Two underwater cameras must stay parallel to each other, or the fish lengths we measure from them are wrong. Design the block that they lie on; two a year.

Heights are from the tilt axis, sideways distances from the middle between the cameras. Each camera is an 82 mm cylinder pointing forward, its axis 118 mm up and 55 mm to the side. A separate yoke presses on both from above, pulled down by two M6 screws on the centreline, 20 mm ahead of and behind the tilt axis.

You stand on an arm whose top is 70 mm up, 60 mm long and 12 mm wide, centred 62 mm to the right. It has two M6 threads 40 mm apart along it. The cameras weigh 2.9 kg each, plus 8 kg of later equipment in the middle; double that for a hard landing. Seawater, with an M6 zinc anode to carry.

Parallel seats come from one setting: both 82 mm hollows are milled without moving the block. 6061-T6 mills well and keeps the weight on the tilt axis low. It is anodised and has its own zinc, in an M6 hole at the rear end.

The block is 70 mm long and 196 mm wide and reaches from 70 to 102 mm, so the cameras lie in it to almost a third of their height. The outer lips thin to 5.3 mm at their top edges, and the floor under each camera is 7 mm. The arm holds it on one side only, so the left camera and the extra 8 kg bend it there: 7.4 N m, doubled to 15, over 572 mm³ is 26 MPa.

The arm's screws go in from above, just under the right camera. Their countersinks go deep enough to leave the heads 0.3 mm below the seat. The yoke's two M6 threads stand in the ridge between the cameras. The lower corners are cut off by 20 mm to save weight.

CAD program (CadQuery, mm):

```python
"""Cradle."""

import cadquery as cq

ARM_Y = -56
ARM_T = 12
ARM_BOLTS = 40
CRADLE_Z, CRADLE_L, CRADLE_W, CRADLE_TOP = 70, 70, 196, 102
CAMERA_Z, BASELINE = 118, 110
CRADLE_ANODE_Z = 86
CAMERA_D = 82
CLEAR = {3: 3.4, 4: 4.5, 5: 5.5, 6: 6.6, 8: 9, 10: 11}
SUNK_HEAD = 2.24  # ISO 10642
ANODE_STUD_L = 8

CRADLE_SCREW_Z, CRADLE_SINK = CAMERA_Z - CAMERA_D / 2 - 0.3, 5

cameras = (
    cq.Workplane("YZ")
    .pushPoints([(-BASELINE / 2, CAMERA_Z), (BASELINE / 2, CAMERA_Z)])
    .circle(CAMERA_D / 2)
    .extrude(CRADLE_L / 2, both=True)
)

cradle = (
    cq.Workplane("XY", origin=(0, 0, CRADLE_Z))
    .box(CRADLE_L, CRADLE_W, CRADLE_TOP - CRADLE_Z, centered=(True, True, False))
    .edges("|X")
    .edges("<Z")
    .chamfer(20)
    .cut(cameras)
)

bolts = [(side * ARM_BOLTS / 2, 0) for side in (-1, 1)]
cradle = (
    cradle.copyWorkplane(
        cq.Workplane("XY", origin=(0, ARM_Y - ARM_T / 2, CRADLE_SCREW_Z + CRADLE_SINK))
    )
    .pushPoints(bolts)
    .cskHole(CLEAR[6], SUNK_HEAD * 6 + 2 * CRADLE_SINK, 90)
    .copyWorkplane(cq.Workplane("XY", origin=(0, 0, CRADLE_TOP)))
    .pushPoints(bolts)
    .hole(6, 15)
    .copyWorkplane(cq.Workplane("ZY", origin=(-CRADLE_L / 2, 0, CRADLE_ANODE_Z)))
    .pushPoints([(0, 0)])
    .hole(6, ANODE_STUD_L + 2)
)

result = cradle
```
